- Job: pass the clamping force of a spindle's lock nut to the inner ring of its lower bearing, and form the turning half of a rubbing-free seal.
- Datum: the bearing's lower face, on the spindle axis; measures run downward.
- The shaft is 55.01 across down to 19; below that comes an M50 thread with its relief.
- The nut's tab washer, 61 across, bears at 22.
- A fixed ring with a bore of 70.6 surrounds the place from 1 to 16. It must not be touched; grease should be held back there.
- Clamping force up to 20 kN; speed up to 2500 r/min.
- Dust outside, lithium grease inside.
- 60 a year.

The neighbours fix the length at 22 mm; the diameter and the seal's form are mine. I turn the sleeve from C45 tube. An outside of 70 leaves 0.3 mm to the fixed ring all round, and the bore of 55.1 slides over the shaft.

Two grooves, 1.5 wide and deep, lie within the ring's length and hold grease as a barrier against dust. They leave the weakest section at 67 across: 20 000 N / 1141 mm² = 18 MPa, which is small for this steel.

The end faces matter most. If they are not parallel, the nut tilts the bearing's ring and bends the shaft, so both are ground after turning. The length itself needs no fine tolerance, because the nut follows it. The outer edges are broken by 0.5.

CAD program (CadQuery, mm):

```python
"""Spacer. It stands on z = 0, where the tab washer bears, 22 below the brief's datum; z runs upward."""

import cadquery as cq

BASE_Z = 50  # height of the levelling feet
BASE_H = 150
DECK_Z = BASE_Z + BASE_H
TOP_Z = DECK_Z + 660
DIAL_Z = TOP_Z + 5
FLANGE_T = 15
HOUSING_H = 290
HOUSING_TOP = DIAL_Z - FLANGE_T - 7
HOUSING_Z = HOUSING_TOP - HOUSING_H
LOWER_BEARING = (55, 90)
BEARING_T = 23
GAP_GROOVES, GAP_GROOVE = (4, 7), 1.5  # grease grooves: heights of their lower edges over the fixed ring's lower end (HOUSING_Z), width and depth
ABUTMENT_D = 70
LOWER_CUP_Z = HOUSING_Z + 39
RING_PLAY = 0.1
SPACER_H = 22
SPACER_Z = LOWER_CUP_Z - BEARING_T - SPACER_H

bore, r = (LOWER_BEARING[0] + RING_PLAY) / 2, ABUTMENT_D / 2
spacer = (
    cq.Workplane("XZ")
    .polyline([(bore, 0), (r - 0.5, 0), (r, 0.5), (r, SPACER_H - 0.5), (r - 0.5, SPACER_H), (bore, SPACER_H)])
    .close()
    .revolve(360, (0, 0), (0, 1))
)
for z in GAP_GROOVES:
    groove = (
        cq.Workplane("XY", origin=(0, 0, HOUSING_Z - SPACER_Z + z))
        .circle(ABUTMENT_D)
        .circle(r - GAP_GROOVE)
        .extrude(GAP_GROOVE)
    )
    spacer = spacer.cut(groove)

result = spacer
```
